- Takes the torque from a gearbox shaft out through a hollow spindle to a drive plate beyond it.
- Datum: the shaft's shoulder, z = 0, outward positive.
- Shaft: 25 mm across, 50 mm long, M10 thread in its end. Its key is 8 mm wide, stands 3 mm proud and lies from z = 7 to 47.
- Spindle bore round the part: 42 mm, fixed.
- Drive plate: 8 mm thick, bore 38.3 mm, inner face at z = 85.
- An M10 screw with a washer 31 mm across must hold the part firmly on the shoulder.
- Peak torque: 176 N m, both ways.
- 600 a year.

This is a sleeve that must pass a 42 mm bore, so I make it 40 mm across and leave 1 mm all round. It is turned from S355, which welds well to the drive plate, and the keyway is broached.

The 25 mm bore is 51 mm long, 1 mm longer than the shaft. The end washer therefore clamps the sleeve on the shoulder and not the shaft's own end. Beyond it the bore opens to 32 mm for washer and screw head.

The far end steps down to a 38 mm spigot that centres the plate. It is 5 mm long in an 8 mm plate.

The key's flank sees 176 N m / 12.5 mm / (40 × 3 mm) = 117 MPa. Torsion in the spigot, the thinnest ring, is 33 MPa.

The part in build123d (millimetres):

```python
"""Drive stub. Bore and DIN 6885 keyway for the gearbox shaft. Its hub is 1 longer than the shaft, so the end screw, set with threadlocker, clamps it on the shaft's shoulder. That shoulder, the brief's z = 0, lies at z = 5 here."""

from build123d import *

GEAR_SHAFT = 25
KEY_W = 8
RIM_FACE = 89
RING_Z = RIM_FACE + 1
RING_T = 8
STUB_D = 40
STUB_SPIGOT = 38
STUB_RELIEF = 32
SHAFT_SHOULDER = 5
SHAFT_END = 55
STUB_ZS, KEYWAY = (SHAFT_SHOULDER, SHAFT_END + 1, RING_Z + RING_T - 3), GEAR_SHAFT / 2 + 3.3  # DIN 6885
CUT = Mode.SUBTRACT


def block(x0, x1, y0, y1, z0, z1, mode=Mode.ADD):
    with Locations(((x0 + x1) / 2, (y0 + y1) / 2, (z0 + z1) / 2)):
        Box(abs(x1 - x0), abs(y1 - y0), abs(z1 - z0), mode=mode)


def rounded(*corners):
    """A polygon; a corner's third number is its radius."""
    with BuildSketch() as sketch:
        Polygon(*[c[:2] for c in corners], align=None)
        for x, y, r in (c for c in corners if len(c) == 3):
            fillet(sketch.vertices().sort_by_distance((x, y, 0))[0], r)
    return sketch.sketch


def turned(*points, mode=Mode.ADD):
    revolve(Plane.XZ * rounded(*points), Axis.Z, mode=mode)


r, bore, relief, spigot, (start, step, end) = STUB_D / 2, GEAR_SHAFT / 2, STUB_RELIEF / 2, STUB_SPIGOT / 2, STUB_ZS
with BuildPart() as part:
    turned((bore + 0.5, start), (r - 1, start), (r, start + 1), (r, RING_Z), (spigot, RING_Z), (spigot, end), (relief, end), (relief, step), (bore, step), (bore, start + 0.5))
    block(0, KEYWAY, -KEY_W / 2, KEY_W / 2, start, step, CUT)

result = part.part
```
